Two screws hold the lid of an aircraft instrument. They are wired together and sealed, so that nobody opens it unnoticed.
- The lid is 3.5 mm thick with 4.3 mm holes.
- Under each head lies a nylon sealing washer, 9 mm across and 0.8 mm thick, that must be pressed over its whole face.
- Each screw enters a brass stud tapped M4, with 9 mm of thread from the lid's underside.
- Locking wire: 0.8 mm, passed straight through both heads.
- Opened with an ordinary spanner, outdoors, after years in the weather.
- Yearly need: 2,000.

A stock M4 hexagon is 7 mm across flats, less than the 9 mm washer, so this screw is made. It is turned from 10 mm hexagon bar, which covers the washer and suits a common spanner. Brass C360 matches the stud that it enters, and nickel plating protects it outdoors.

The shank is 10 mm long. Lid and washer take 4.3 mm, so 5.7 mm engages, 1.4 times the diameter, and 3.3 mm of the tapped depth stays free.

The head is 4.8 mm high, with a 1.3 mm hole from flat to flat at half height. The hole leaves 1.75 mm of metal above and below it and lets the 0.8 mm wire through easily. The head's upper corners are turned off at 30°, and the thread's end has a 0.5 mm chamfer.

The model, in CadQuery:

```python
"""Cover screw."""

from math import cos, radians, tan
import cadquery as cq

STUD_M = 4
SCREW_AF = 10
SCREW_HEAD = 4.8
SCREW_L = 10
WIRE_HOLE = 1.3


def hexagon(af, z0, z1, crown=0):
    """Hexagon bar; crown turns the upper corners off."""
    bar = (
        cq.Workplane("XY", origin=(0, 0, z0))
        .polygon(6, af / cos(radians(30)))
        .extrude(z1 - z0)
    )
    if crown:
        r = af / 2 - 0.2
        cone = (
            cq.Workplane("XZ")
            .polyline([(0, z0), (r + (z1 - z0) / tan(radians(crown)), z0), (r, z1), (0, z1)])
            .close()
            .revolve(360, (0, 0, 0), (0, 1, 0))
        )
        bar = bar.intersect(cone)
    return bar


screw = (
    cq.Workplane("XY")
    .circle(STUD_M / 2)
    .extrude(-SCREW_L)
    .faces("<Z")
    .chamfer(0.5)
    .union(hexagon(SCREW_AF, 0, SCREW_HEAD, crown=30))
)
wire_hole = (
    cq.Workplane("XZ", origin=(0, 0, SCREW_HEAD / 2))
    .circle(WIRE_HOLE / 2)
    .extrude(SCREW_AF, both=True)
)

result = screw.cut(wire_hole)
```
